Inside a spreader's plastic hopper we need a guard that keeps fingers from the metering roller and holds back lumps, while granules of a few millimetres run through.

It lies on four lugs whose tops are 125 mm above the roller. At that height the hopper's inside runs from x −109 to 109 and from y −150 to 132, with corners of about 54 mm radius. It widens upward, and pressed-in seams stand about 2 mm proud of each wall. The lugs have M4 threads at x ±94, y 59 and −77; they are welded in by hand, so allow for some scatter.

ISO 13857 sets the reach, and ISO 14120 wants a guard that comes off only with a tool. Someone will push lumps through it with 50 N. Fertiliser lies on it all season. 20 a year.

For square openings of 12 to 30 mm ISO 13857 asks for 120 mm, and the lugs give 125. I use 20 mm squares with 4 mm webs, because 30 mm would let bigger lumps through. It is laser-cut from 2 mm 5052 and anodised.

The outline is about 212 x 276 mm and follows the wall, 3.2 to 3.4 mm inside it and under 5 mm in the corners, so the gap round it is far smaller than a mesh. The seams stand 1.7 to 1.9 mm proud, and a screen drawn in by only that much would touch them: in a hopper that comes out a little narrow, or on a lug welded low, it would hang on the seams and not lie on its lugs. So the outline keeps 1.5 mm clear of them all round. Squares that would break into the round corners, or come close to a screw, are left solid.

Pushed with 50 N in the middle, over 188 mm between the lugs, it bends with 2.4 Nm. The weakest row still has 56 mm of metal, which gives about 64 MPa on average, a third of yield. The screw holes are 5.5 mm, so M4 screws have 0.75 each way for the lugs' scatter.

CAD program (build123d, mm):

```python
"""Hopper screen."""

import math
from build123d import *

Y = Vector(0, 1, 0)
BOTH = (1, -1)
CELL = 20
BASE_TOP = 295
POST_HIGH = 425
TOWER_TOP = BASE_TOP + POST_HIGH
HOPPER_POST_HIGH = 235
RIM_LONG, RIM_WIDE = 494, 404
RIM_X, RIM_Y = (RIM_WIDE - CELL) / 2, (RIM_LONG - CELL) / 2
RIM_Z = TOWER_TOP + HOPPER_POST_HIGH + CELL / 2
HOPPER_WALL = 3
HOPPER_TOP = RIM_Z + CELL / 2
HOPPER_ROWS = [(721, 37, -86, 23, 25), (731, 38, -87, 24, 26), (755, 72, -121, 58, 60),
               (795, 97, -137, 116, 58), (940, RIM_X - 12, 12 - RIM_Y, RIM_Y - 12, 47), (HOPPER_TOP, RIM_X - 10, 10 - RIM_Y, RIM_Y - 10, 49)]
SEAM_DEEP = 1.5
SCREEN_Z, SCREEN_THICK, SCREEN_MESH, SCREEN_WEB = 822, 2, 20, 4  # keeps lumps back, and fingers 125 from the roller; ISO 13857 asks for 120
SCREEN_SCREW_Y, SCREEN_HOLE = 68, 5.5  # it is a fixed guard to ISO 14120: four screws hold it, in lugs that are welded to the hopper's sides
LUG_SCREW = 15
SCREEN_PLAY = 1.5  # between screen and seams, for a narrow hopper or a low lug


def hopper_inside():
    """The hopper's rows, one wall further in."""
    heights = [row[0] for row in HOPPER_ROWS]

    def walls(sizes):
        """Each stretch of one side as its slope, and its inner face's size at z = 0."""
        slopes = [(b - a) / (v - u) for a, b, u, v in zip(sizes, sizes[1:], heights, heights[1:])]
        return [(slope, size - slope * z - HOPPER_WALL * math.hypot(1, slope)) for slope, size, z in zip(slopes, sizes, heights)]

    sides = [walls([s * row[k] for row in HOPPER_ROWS]) for k, s in ((1, 1), (2, -1), (3, 1))]
    sides.append(walls([(x + (rear - front) / 2 - 2 * r) / math.sqrt(2) + r for _, x, front, rear, r in HOPPER_ROWS]))
    rows, last = [], len(heights) - 1
    for k, z in enumerate(heights):
        pairs = [(side[max(k - 1, 0)], side[min(k, last - 1)]) for side in sides]
        z += {0: -5, last: 5}.get(k) or sum(HOPPER_WALL * (a[0] + b[0]) / (math.hypot(1, a[0]) + math.hypot(1, b[0])) for a, b in pairs) / 4
        x, front, rear, corner = (slope * z + base for slope, base in (min(pair) for pair in pairs))
        rows.append((z, x, -front, rear, ((x + (front + rear) / 2) / math.sqrt(2) - corner) / (math.sqrt(2) - 1)))
    return rows


def screen_row():
    """The hopper's inside at the screen's height, and the slope of each of its sizes."""
    low, high = hopper_inside()[3:5]
    slopes = [(b - a) / (high[0] - low[0]) for a, b in zip(low, high)]
    return [size + slope * (SCREEN_Z - low[0]) for size, slope in zip(low, slopes)], slopes


def screen_screws():
    (_, x, front, rear, _), _ = screen_row()
    return [Vector(s * (x - LUG_SCREW), (front + rear) / 2 + e * SCREEN_SCREW_Y) for s in BOTH for e in BOTH]


def screen_blank():
    """It lies on its lugs, between the six seams inside the hopper."""
    (_, x, front, rear, r), slopes = screen_row()
    x, front, rear = (size - math.copysign(SEAM_DEEP * math.hypot(1, slope) + SCREEN_PLAY, size) for size, slope in zip((x, front, rear), slopes[1:]))
    pitch, straight = SCREEN_MESH + SCREEN_WEB, (x - r, (rear - front) / 2 - r)
    grid = GridLocations(pitch, pitch, *[int((size - SCREEN_WEB) // pitch) for size in (2 * x, rear - front)]).local_locations
    meshes = [at for at in grid if math.hypot(*[max(abs(u) + SCREEN_MESH / 2 - flat, 0) for u, flat in zip(at.position, straight)]) < r - SCREEN_WEB]
    meshes = [at for at in meshes if all((at.position + Y * (front + rear) / 2 - p).length > SCREEN_MESH for p in screen_screws())]
    with BuildSketch() as blank:
        with Locations((0, (front + rear) / 2)):
            RectangleRounded(2 * x, rear - front, r)
            with Locations(*meshes):
                Rectangle(SCREEN_MESH, SCREEN_MESH, mode=Mode.SUBTRACT)
        with Locations(*screen_screws()):
            Circle(SCREEN_HOLE / 2, mode=Mode.SUBTRACT)
    return blank.sketch


with BuildPart() as part:
    extrude(screen_blank(), SCREEN_THICK)

result = part.part
```
